We need the air actuator that bends and straightens a finger's end joint in a training glove, 120,000 a year. It runs between +100 and -70 kPa and must give at least 0.15 N·m toward opening. The joint's axis lies 20.5 mm under its centre line, and cloth lies 10.5 mm under it.

A wire clip holds each end. Take the rear clip as datum. With the finger closed, the centre line turns 60 degrees at 33 mm radius from there, then runs 12 mm straight to the front clip. Under that straight a webbing tab, 1.5 mm thick, is sewn on the cloth, from 12.2 mm behind the front clip to beyond it. With the finger straight, the clips are 26.4 mm apart.

At each end it is sealed for good to a polyethylene spigot, 17.3 mm across, that reaches from 2 to 4.6 mm inside the clip. With no air the finger should rest open.

The actuator must grow from 26.4 to 46.6 mm between the clips, so it needs deep folds and a thin wall. No core would come out of such folds, so it is blow-moulded, in a soft elastomer grade of polyethylene that welds to the spigots.

Crests are 18 mm across, which leaves 1.5 mm over the cloth. The webbing tab takes up all of that under the front straight: the crests just touch it there and can rub, so look at them for wear when the first gloves are cycled. Roots are 11.5 mm and the wall is 0.45 mm. The mean mid-wall diameter is 14.3 mm, or 160 mm². At -70 kPa that pulls with 11 N, and on 20.5 mm gives 0.23 N·m.

There are seven folds at about 5.5 mm pitch. Shut to 1.8 mm each they take 12.6 mm, and the straight finger leaves 17.2 mm between the cuffs. Each end is a plain cuff 2.6 mm long and 17.1 mm inside, so it stretches over its spigot for welding. The mould follows the closed finger's curve; annealing on a straight rod then makes the piece rest short, with the finger open.

The part in CadQuery (millimetres):

```python
"""Tip bellows."""

import math
import cadquery as cq

FINGER_AXIS = 20.5
CREST_D, ROOT_D, BELLOWS_WALL, CREST_LAND, ROOT_LAND = 18, 11.5, 0.45, 0.9, 0.5
OPEN_PITCH, SHUT_PITCH = 5.5, 1.8  # a fold as blown, and the least that it takes up
CUFF_FROM, CUFF_TO = 2, 4.6  # the first and last crest are plain cuffs, so far from the clip's hoop
TIP_WAY = (0, 33, 60, 12)


def sin(a):
    return math.sin(math.radians(a))


def cos(a):
    return math.cos(math.radians(a))


def tan(a):
    return math.tan(math.radians(a))


def length(way):
    return way[0] + way[1] * math.radians(way[2]) + way[3]


def along(way, s):
    """The place s mm along a way: x onward, y toward the finger, z along the joint's axis."""
    straight, radius, angle, _ = way
    a = min(max(math.degrees((s - straight) / radius), 0), angle)
    bend = cq.Location((straight + radius * sin(a), radius - radius * cos(a), 0), (0, 0, 1), a)
    return bend * cq.Location((s - straight - radius * math.radians(a), 0, 0))


def to_axis(way, bone=FINGER_AXIS):
    """From a way's start to its joint, along the bone."""
    return way[0] + (way[1] - bone) * tan(way[2] / 2)


def rest_length(way):
    """From clip to clip on the straight finger: the length to which a bellows is annealed."""
    return 2 * to_axis(way) - way[0] + way[3]


def fold_count(way):
    """No more folds than find room between the cuffs when the finger is straight."""
    return min(round((length(way) - 2 * CUFF_TO) / OPEN_PITCH), int((rest_length(way) - 2 * CUFF_TO) / SHUT_PITCH))


def circle(place, radius):
    across = cq.Location(cq.Plane.named("YZ")) * cq.Location((0, 0, 0), (0, 0, 1), 20)
    return cq.Wire.makeCircle(radius, cq.Vector(0, 0, 0), cq.Vector(0, 0, 1)).moved(place * across)


def bellows_body(way, wall=0.0, past=0.0):
    """Lofted through circles: the place along the way, the radius, and the side to which a wall's inside is set off."""
    count, first = fold_count(way), CUFF_TO - CREST_LAND / 2
    pitch = (length(way) - 2 * first) / count
    rows = [(CUFF_FROM - past, CREST_D / 2, 0), (CUFF_TO, CREST_D / 2, -1)]
    for k in range(count):
        root, crest = first + pitch * (k + 0.5), first + pitch * (k + 1)
        rows += [(root + s * ROOT_LAND / 2, ROOT_D / 2, s) for s in (-1, 1)]
        rows += [(crest + s * CREST_LAND / 2, CREST_D / 2, -s) for s in (-1, 1)]
    rows[-1] = (length(way) - CUFF_FROM + past, CREST_D / 2, 0)
    circles = [circle(along(way, s) * cq.Location((0.55 * off * wall, 0, 0)), r - wall) for s, r, off in rows]
    return cq.Workplane(obj=cq.Solid.makeLoft(circles, True))


way = TIP_WAY

result = bellows_body(way).cut(bellows_body(way, BELLOWS_WALL, 1))
```
